- Closes the back of a robot arm's base and carries all its electrical connections. Sizes are from the middle of the opening, across then up.
- The housing has an opening 152 x 94 mm in a flat seat 180 x 120 mm, with six M4 threads at 0 and ±76 across, ±52 up.
- Two bulkhead connectors go side by side. Each has a back 34 x 64 mm, a flange 43 x 93 mm and four M4 screws on 32 x 83 mm.
- A circuit board, 68 wide and 88 high, hangs centrally behind the plate on four M3 pillars, 58 x 34 mm apart.
- It needs an earth point for an M4 ring terminal on the inside.
- People push and pull heavy plugs here, in a dusty, dry shop.
- It comes off for battery changes.
- 600 a year.

The plate has to hold two connectors and a board without loose nuts, because it comes off for battery changes. I laser cut it from 6 mm 5052 aluminium, 176 x 118 mm with 6 mm corners. Six millimetres gives the M4 connector screws over eight turns of thread, and the plate stays stiff when a plug is pulled.

The connector openings are 36 x 66 mm, 1 mm clear all round, and lie 56 mm either side of the middle. That leaves 76 mm between them for the 68 mm board. The flanges end 46.5 mm from the centre line, so the heads of the fixing screws at 52 mm stay free.

The earth thread lies 40 mm below the middle of one connector, under its flange, so nothing shows outside. All threads are tapped through in a jig. The plate is then tumbled and powder coated, with the threads, the earth seat and the pillars' seats masked, since the cable screens are earthed through the pillars.

The part in FreeCAD (millimetres):

```python
"""Rear plate."""

import FreeCAD as App
import Part
from FreeCAD import Vector

CLEAR = {3: 3.4, 4: 4.5, 5: 5.5, 6: 6.6, 8: 9}
REAR_SIZE = (176, 118, 6)
SOCKET_Y = 56
SOCKET_SCREWS = (32, 83)  # heavy-duty housing, size 10 B
BOARD_SCREWS = (58, 34)


def grid(width, height, at=(0, 0)):
    return [(at[0] + i * width / 2, at[1] + j * height / 2) for i, j in ((-1, -1), (1, -1), (1, 1), (-1, 1))]


def oblong(width, height, thick, r, at=(0, 0)):
    """A block centred on at, its upright edges rounded by r."""
    box = Part.makeBox(width, height, thick, Vector(at[0] - width / 2, at[1] - height / 2, 0))
    return box.makeFillet(r, [e for e in box.Edges if e.BoundBox.ZLength > thick / 2])


def rods(points, d, thick):
    return [Part.makeCylinder(d / 2, thick, Vector(x, y, 0)) for x, y in points]


REAR_SCREWS = [(y, z * (REAR_SIZE[1] / 2 - 7)) for y in (-76, 0, 76) for z in (-1, 1)]
PANEL_EARTH = (-SOCKET_Y, -40)  # on the inside, behind the power socket's flange

thick = REAR_SIZE[2]
plate = oblong(*REAR_SIZE, 6)
cuts = rods(REAR_SCREWS, CLEAR[4], thick)
for y in (-SOCKET_Y, SOCKET_Y):
    cuts.append(oblong(36, 66, thick, 3, (y, 0)))
    cuts += rods(grid(*SOCKET_SCREWS, (y, 0)), 4, thick)
cuts += rods(grid(*BOARD_SCREWS), 3, thick)
cuts += rods([PANEL_EARTH], 4, thick)

result = plate.cut(cuts).removeSplitter()
Part.show(result)
```
